Hold two video antennas at the tail of a racing quadcopter, pointing in clearly different directions so that one keeps a view of the pilot when the machine pitches.

- Antenna stems are 3 mm in diameter and are pushed in from behind. Their leads continue forward into the tail bay.
- The holder sits on two knurled columns, 5 mm in diameter and 22 mm apart.
- A receiver antenna holder lies below it and the roof plate above, with 22 mm between them. The receiver's lead may also need to pass forward at the foot.
- There is open space behind the columns.

Antennas get hit in most crashes; the holder must flex and must not drop them. Build quantity is 300 a year. The shop's printer does not take rubbery filament, and mould slides are expensive.

The holder has to flex and grip, so it is moulded in TPU. A curved bow joins two sleeves with 4.9 mm bores, a light press on the 5 mm columns. It is 22.2 mm high, so the roof squeezes it by 0.2 mm and it cannot rattle.

Two tubes leave the bow, one 45° up and one 20° down. They taper from 7.8 to 6.2 mm, and a 3.4 mm web between them supports both. Each bore is 3.2 mm for 15 mm to guide the stem, then narrows to a 2.8 mm throat that grips it. The grip is still to be tested. Both bores open into the tail bay for the leads.

The bores are drilled after moulding, so they need no slides of their own. The space between the tubes, on both sides of the web, still needs one slide, drawn out to the rear. Tall walls have 0.5° of draft. A slot 3 mm wide and 6 mm high at the foot, flared at its mouth, passes the receiver's lead.

The model, in CadQuery:

```python
"""Video antenna base. A bow between the tail columns, with a tube for each of two antennas."""

import math
import cadquery as cq

COLUMN_D, COLUMN_L = 5, 28
TAIL_X = 11
DRAFT = 0.5
SQUEEZE = 0.2  # by which a soft seat is smaller than what it grips
LEAD_IN, DRILL_ANGLE = 0.4, 118
SLEEVE_BORE = COLUMN_D - 0.1  # of the antenna bases: two thumbs push them down the knurl
ANTENNA_D = 3  # stem of a video antenna
ANTENNA_BORE = ANTENNA_D - SQUEEZE  # over 3 to 5 of length, it holds with about 20 N
SLEEVE_R = 4
RECEIVER_T = 6
VIDEO_H = COLUMN_L - RECEIVER_T + SQUEEZE  # the top plate clamps both bases
VIDEO_BACK, VIDEO_FRONT, BOW_END, BOW_BLEND = -9.8, -5.2, -1.4, 1.2
TUBE_ROOT, TUBE_ANGLES, TUBE_FROM, TUBE_L = (-4, 14.6), (45, -20), 3.6, 20.6
TUBE_D, TUBE_LIP, TUBE_BLEND = (7.8, 6.2), 0.6, 0.8
TUBE_BORE, TUBE_BORE_L = 3.2, 15  # guides the stem down to the throat that grips it
WEB_T, WEB_BACK = 3.4, -15.4
LEAD_SLOT, LEAD_FLARE = (3, 6), 3  # wide, high: the receiver's lead may pass here too


def turned(x, y, angle):
    """The point (x, y), turned about the origin by an angle in degrees."""
    c, s = math.cos(math.radians(angle)), math.sin(math.radians(angle))
    return x * c - y * s, x * s + y * c


def lead_in(bore):
    """The cone at the foot of a sleeve's bore."""
    return cq.Solid.makeCone(bore / 2 + LEAD_IN, bore / 2, LEAD_IN)


def tube_planes():
    """The root of each video antenna's tube, looking outward."""
    return [
        cq.Plane(origin=(0, *TUBE_ROOT), xDir=(1, 0, 0), normal=(0, *turned(-1, 0, -angle)))
        for angle in TUBE_ANGLES
    ]


drilled = True

tubes = tube_planes()
columns = [(-TAIL_X, 0), (TAIL_X, 0)]
rise = -VIDEO_BACK - SLEEVE_R
bow_r = (TAIL_X**2 + rise**2) / (2 * rise) + SLEEVE_R  # tangent to both sleeves
x, y = turned(SLEEVE_R, 0, -math.degrees(math.acos(TAIL_X / (bow_r - SLEEVE_R))))
plan = (
    cq.Sketch()
    .arc((-TAIL_X - x, y), (0, VIDEO_BACK), (TAIL_X + x, y))
    .segment((TAIL_X, BOW_END))
    .arc((0, VIDEO_FRONT), (-TAIL_X, BOW_END))
    .close()
    .assemble()
    .push(columns)
    .circle(SLEEVE_R)
    .reset()
    .clean()
    .vertices("<Y")
    .fillet(BOW_BLEND)
    .reset()
)
base = (
    cq.Workplane("XY")
    .placeSketch(plan)
    .extrude(VIDEO_H, taper=DRAFT)
    .pushPoints(columns)
    .circle(SLEEVE_BORE / 2)
    .cutBlind(VIDEO_H)
    .pushPoints(columns)
    .eachpoint(lambda loc: lead_in(SLEEVE_BORE).moved(loc), combine="cut")
)

stem = (
    cq.Workplane(obj=cq.Solid.makeCone(TUBE_D[0] / 2, TUBE_D[1] / 2, TUBE_L - TUBE_FROM, pnt=cq.Vector(0, 0, TUBE_FROM)))
    .faces(">Z")
    .edges()
    .fillet(TUBE_LIP)
)
behind = cq.Workplane("XZ", origin=(0, VIDEO_FRONT - 0.5, 0)).rect(60, 80).extrude(30)
for tube in tubes:
    base = base.union(cq.Workplane(obj=stem.val().moved(cq.Location(tube))).intersect(behind))

low, high = sorted(TUBE_ROOT[1] + (TUBE_ROOT[0] - WEB_BACK) * math.tan(math.radians(angle)) for angle in TUBE_ANGLES)
rib = cq.Workplane("XY", origin=(0, 0, low)).slot2D(-2 * WEB_BACK, WEB_T, 90).extrude(high - low)
between = (
    cq.Workplane("YZ")
    .polyline([(VIDEO_BACK + 1, TUBE_ROOT[1]), (WEB_BACK, low), (WEB_BACK, high), (VIDEO_BACK + 1, VIDEO_H - 2)])
    .close()
    .extrude(WEB_T, both=True)
)
base = base.union(rib.intersect(between))
base = base.edges("%BSPLINE").filter(lambda e: e.Center().y < VIDEO_BACK + 1).fillet(TUBE_BLEND)

if drilled:  # both tubes open into the tail bay
    throat = TUBE_L - TUBE_BORE_L
    sink = (TUBE_BORE - ANTENNA_BORE) / 2 / math.tan(math.radians(DRILL_ANGLE / 2))
    drill = (
        cq.Workplane("XZ")
        .polyline([
            (0, 0),
            (ANTENNA_BORE / 2, 0),
            (ANTENNA_BORE / 2, throat - sink),
            (TUBE_BORE / 2, throat),
            (TUBE_BORE / 2, TUBE_L),
            (0, TUBE_L),
        ])
        .close()
        .revolve(360, (0, 0), (0, 1))
    )
    for tube in tubes:
        base = base.cut(cq.Workplane(obj=drill.val().moved(cq.Location(tube))))

half, top = LEAD_SLOT[0] / 2, LEAD_SLOT[1]
slot = (
    cq.Workplane("XZ")
    .moveTo(-TAIL_X / 2, -top)
    .lineTo(TAIL_X / 2, -top)
    .lineTo(TAIL_X / 2, 0)
    .lineTo(half + LEAD_FLARE, 0)
    .tangentArcPoint((half, LEAD_FLARE), relative=False)
    .lineTo(half, top - half)
    .tangentArcPoint((-half, top - half), relative=False)
    .lineTo(-half, LEAD_FLARE)
    .tangentArcPoint((-half - LEAD_FLARE, 0), relative=False)
    .lineTo(-TAIL_X / 2, 0)
    .close()
    .extrude(1 - VIDEO_BACK)
)
base = base.cut(slot)

result = base
```
